A flanged bearing sits in the outer face of a robot's elbow, and its thin flange stands proud where cables and cleaning cloths can catch. This piece guards the flange and finishes the side of the joint. Each robot has one per side, 40 a year in all.

Datum: elbow pin axis on the arm plate's outer face, x to the arm's back, y along the arm, mm.

- Bearing flange: 12.5 across, 1 high. The pin's end and its 9 mm clip, which lies 1.7 above the plate, must stay reachable.
- Arm plate: 3.04 thick, its end rounded to R33 about (17, 0).
- M2.5 threads through the plate at (23, 20) and (29, −11). Stock screws are M2.5 x 4 with button heads.
- Another link sweeps close behind the plate, so no screw may come through.
- No load beyond knocks; the face is visible.

The guard only has to stand higher than the flange, so I take 1.21 mm aluminium sheet: 0.21 mm above the 1 mm flange. The thickness also suits the stock screw. A 4 mm screw then goes 2.79 mm into the 3.04 mm plate, six turns of thread, and stays clear of the link behind.

The outline is a 56 mm disc about the same centre as the plate's rounded end, which leaves an even 5 mm border. The bearing sits off centre in it, in a 13.5 mm hole. That is 0.5 mm clear of the flange all round. The clip goes on sideways, for which the hole would be too narrow, but it lies 0.49 mm above the guard and slides on over it. Clip and pin so still stand proud of the guard, and a cloth can catch on them. Two 2.9 mm holes take the screws.

There are no bends, threads or countersinks, so the laser finishes the shape in one step. Black anodising protects the visible face. The piece is the same on both faces, so it fits either side of the joint.

CAD program (FreeCAD, mm):

```python
"""Elbow cap, drawn flat with z = 0 on the arm plate. The origin is the shoulder's axis; the elbow pin's axis is at (0, 135)."""

import FreeCAD as App
import Part
from FreeCAD import Vector

UPPER_LENGTH = 135
THIN = 1.21
CLEAR = {2.5: 2.9, 3: 3.4, 4: 4.5}
PIN_D = 5
F685 = (PIN_D, 11, 12.5)
ELBOW_CENTRE = (17, UPPER_LENGTH)
CAP_RADIUS = 28
CAP_THREAD = 2.5
CAP_SCREWS = ((23, 155), (29, 124))

cap = Part.makeCylinder(CAP_RADIUS, THIN, Vector(*ELBOW_CENTRE, 0))
cap = cap.cut(Part.makeCylinder(F685[2] / 2 + 0.5, THIN, Vector(0, UPPER_LENGTH, 0)))
for x, y in CAP_SCREWS:
    cap = cap.cut(Part.makeCylinder(CLEAR[CAP_THREAD] / 2, THIN, Vector(x, y, 0)))

result = cap
Part.show(result)
```
